A wrist joint's motor needs a body that joins it to its gear and to the joint's housing. Zero is the gear case's rear face; plus is toward the motor.
- Gear: 43 mm recess, 4.5 mm deep, greased. Six M3 screws on 49 mm, from 30°, reach 7 mm past zero. The motor must be true to the gear within hundredths.
- Housing: a 73 mm bore ends at 8 mm on a ring with a 60 mm hole, 8 mm long. Six M3 screws on 66 mm, from 30°, and a 3 mm dowel at 160°.
- Six screws with 5.5 mm heads, on 67 mm in front, are driven past this part.
- Shaft seal 37 × 4 mm from −4 mm; bearing 37 × 7 mm from 1.5 mm, with a 1.5 mm retaining ring.
- Stator: 49.94 × 13 mm from 14 mm, windings 3.5 mm longer each way.
- Rear cover at 33 mm: four M2.5 screws on 55 mm from 20°. Leads leave at 180°.
- 28 N m; 3,000 a year.

Everything hangs on the motor running true to the gear. I turn the carrier from 6061-T6 tube, and cut the gear spigot and the bearing's bore in one chucking. The spigot is 42.98 mm, with 0.02 mm of play in the gear, and an O-ring groove keeps the grease in.

One 37.01 mm bore takes both seal and bearing. The bearing is shut in between the retaining ring and a lip, with 0.1 mm of end play. The stator is bonded into a 50 mm bore and rests on a shoulder.

A 72 mm flange, 8 mm thick, meets the housing's ring. A full flange would cover the six screws in front, so it has six scallops, 16 mm wide, cut to 30.2 mm from the axis; the heads clear their floors by 0.55 mm. The lobes between them hold the housing's threads. At 28 N m each gear screw carries 28/0.0245/6 = 190 N.

At the rear a notch 12 mm wide and 6 mm deep lets the leads out.

The model, in CadQuery:

```python
"""Small motor carrier. The brief's zero, the gear case's rear face, is at z = 43 here; plus is toward the motor in both."""

import math
import cadquery as cq

SLIP = 0.04
CLOSE = 0.02                            # play on diameter: the H6/h6 pilots that centre a motor on its gear
TIGHT = 0.02                            # under size: holes that hold a dowel
FLOAT = 0.01
LEAD = 0.5                              # lead-in chamfer
DRILL_POINT = 140
PITCH = {2: 0.4, 2.5: 0.45, 3: 0.5, 4: 0.7, 5: 0.8, 6: 1, 12: 1, 20: 1.5}
TAP_DRILL = {size: round(size - pitch, 2) for size, pitch in PITCH.items()}
DOWEL_D = 3
DOWEL_L = 8
GEAR_Z = 3
CARRIER_SPIGOT = 4
CARRIER_FLANGE = 8
CARRIER_PILOT = 5
CARRIER_WALL = 5
CARRIER_RELIEF = 0.5
SCALLOP_GAP, SCALLOP_ROUND = 0.2, 3
GROOVE_W = 1.4
GROOVE_DEPTH = 0.8
FRONT_BEARING = (25, 37, 7, 28.8)       # 6805: bore, outside, width, inner ring
FRONT_LIP_D = 34
FRONT_LIP = 1.4
CLIP, END_PLAY = (33.5, 38.5, 1.5), 0.1   # retaining ring of the front bearing: bore, groove, thickness; what it leaves the bearing
WINDING, WINDING_GAP, PLATE_SPIGOT = 3.5, 0.5, 2
PLATE_SCREWS, PLATE_ANGLE, PLATE_ENGAGE = 4, 20, 6
LEAD_NOTCH = 12
LEAD_NOTCH_DEPTH = PLATE_SPIGOT + WINDING + WINDING_GAP

# size 14 gear, 50 mm motor
bore, link_screws = 73, 6
gear_d, gear_recess, gear_head_z, gear_screw_l, race_w = 55, 43, 10, 40, 12
cup_length = 23.5
lobe_angle, scallop, clock_angle = 30, 16, 160
stator_d, stack = 50, 13

# Heights run from the face of the link that the joint drives (z = 0) toward its cap
link_angle = 180 / link_screws
gear_circle = gear_d - 6
carrier_nose = GEAR_Z + race_w + cup_length + 0.5
carrier_z = carrier_nose + CARRIER_SPIGOT
bulkhead_z = carrier_z + CARRIER_FLANGE
carrier_d = stator_d + 2 * CARRIER_WALL
carrier_circle = carrier_d + 6
front_z = carrier_z + CLIP[2]
lip_z = front_z + FRONT_BEARING[2] + END_PLAY
bay_z = lip_z + FRONT_LIP
stack_z = bay_z + WINDING_GAP + WINDING
plate_z = stack_z + stack + WINDING + WINDING_GAP + PLATE_SPIGOT
plate_circle = stator_d + CARRIER_WALL
scallop_floor = carrier_d / 2 + SCALLOP_GAP


def outline(profile):
    """A closed profile of (r, z[, chamfer]) as plain (r, z) points."""
    points = []
    for before, corner, after in zip(profile[-1:] + profile[:-1], profile, profile[1:] + profile[:1]):
        if len(corner) == 2:
            points.append(corner)
            continue
        at, size = cq.Vector(*corner[:2]), corner[2]
        for neighbour in (before, after):
            point = at + (cq.Vector(*neighbour[:2]) - at).normalized() * size
            points.append((point.x, point.y))
    return points


def turned(profile):
    """A profile revolved about Z."""
    return cq.Workplane("XZ").polyline(outline(profile)).close().revolve(360, (0, 0), (0, 1))


def level(z):
    return cq.Workplane("XY", origin=(0, 0, z))


def point_length(d):
    return d / 2 / math.tan(math.radians(DRILL_POINT / 2))


def tap_depth(size, engage):
    return round(engage + 1.6 * PITCH[size], 1)


def tap_drill_depth(size, engage):
    return round(tap_depth(size, engage) + 2 * PITCH[size], 1)


def tapped_hole(size, engage):
    """A blind thread for a screw that reaches so far in."""
    core, thread, drilled = TAP_DRILL[size], tap_depth(size, engage), tap_drill_depth(size, engage)
    return turned([(0, 0), (0, -drilled - point_length(core)), (core / 2, -drilled), (core / 2, -thread),
                   (size / 2, -thread), (size / 2, 0)]).val()


def dowel_hole(d, depth):
    """A blind reamed hole, drilled a millimetre deeper."""
    core = round(d - 0.2, 1)
    return turned([(0, 0), (0, -depth - 1 - point_length(core)), (core / 2, -depth - 1), (core / 2, -depth),
                   (d / 2, -depth), (d / 2, 0)]).val()


def carrier_profile():
    """The spigot that enters the gear and the one bore for shaft seal and front bearing are turned in the same chucking."""
    spigot, flange, pilot, wall = (gear_recess - CLOSE) / 2, bore / 2 - 0.5, (carrier_d - SLIP) / 2, (carrier_d - CARRIER_RELIEF) / 2
    seat, stator, pilot_end = (FRONT_BEARING[1] + FLOAT) / 2, stator_d / 2, bulkhead_z + CARRIER_PILOT
    return [(seat, carrier_nose, LEAD), (spigot, carrier_nose, LEAD), (spigot, carrier_z), (flange, carrier_z, 0.3), (flange, bulkhead_z, 0.3),
            (pilot, bulkhead_z), (pilot, pilot_end), (wall, pilot_end + 1), (wall, plate_z, 0.3), (stator, plate_z, LEAD), (stator, stack_z),
            (stator - 1, stack_z), (stator - 1, bay_z), (FRONT_LIP_D / 2, bay_z, 0.3), (FRONT_LIP_D / 2, lip_z), (seat, lip_z)]


body = turned(carrier_profile())

# For the O-ring that keeps the gear's grease in
groove_root = gear_recess - 2 * GROOVE_DEPTH
spigot_groove = (
    level(carrier_z - CARRIER_SPIGOT / 2 - GROOVE_W / 2)
    .circle(groove_root / 2 + 2)
    .circle(groove_root / 2)
    .extrude(GROOVE_W)
)
body = body.cut(spigot_groove)

# The front bearing's outer ring is shut in between this groove's ring and the carrier's lip
clip_groove = level(front_z - CLIP[2]).circle(CLIP[1] / 2).extrude(CLIP[2] + END_PLAY)
body = body.cut(clip_groove)

# scallops between the flange's lobes let the link screws and their driver through
scallop_cut = (
    cq.Workplane("XY")
    .box(2 * CARRIER_FLANGE, scallop, CARRIER_FLANGE, centered=(False, True, False))
    .edges("|Z")
    .fillet(SCALLOP_ROUND)
    .val()
)
body = (
    body.copyWorkplane(level(carrier_z))
    .polarArray(scallop_floor, lobe_angle + link_angle, 360, link_screws)
    .cutEach(lambda loc: scallop_cut.moved(loc), True)
)

# carrier screws: one in each of the flange's six lobes
body = (
    body.copyWorkplane(level(bulkhead_z))
    .polarArray(carrier_circle / 2, lobe_angle, 360, link_screws)
    .hole(3, CARRIER_FLANGE)
)

# carrier dowel: clocks the drive unit in its housing
carrier_dowel = dowel_hole(DOWEL_D - TIGHT, DOWEL_L / 2)
body = (
    body.copyWorkplane(level(bulkhead_z))
    .polarArray(carrier_circle / 2, clock_angle, 360, 1)
    .cutEach(lambda loc: carrier_dowel.moved(loc), True)
)

# gear screws: they pass through the gear's bearing and case into the carrier
gear_thread = tapped_hole(3, gear_head_z + gear_screw_l - carrier_z)
gear_face = cq.Plane(origin=(0, 0, carrier_z), xDir=(1, 0, 0), normal=(0, 0, -1))
body = (
    body.copyWorkplane(cq.Workplane(gear_face))
    .polarArray(gear_circle / 2, lobe_angle, 360, link_screws)
    .cutEach(lambda loc: gear_thread.moved(loc), True)
)

plate_thread = tapped_hole(2.5, PLATE_ENGAGE)
body = (
    body.copyWorkplane(level(plate_z))
    .polarArray(plate_circle / 2, PLATE_ANGLE, 360, PLATE_SCREWS)
    .cutEach(lambda loc: plate_thread.moved(loc), True)
)

lead_notch = (
    cq.Workplane("XY", origin=(-plate_circle / 2, 0, plate_z - LEAD_NOTCH_DEPTH))
    .box(3 * CARRIER_WALL, LEAD_NOTCH, 20, centered=(True, True, False))
)
result = body.cut(lead_notch)
```
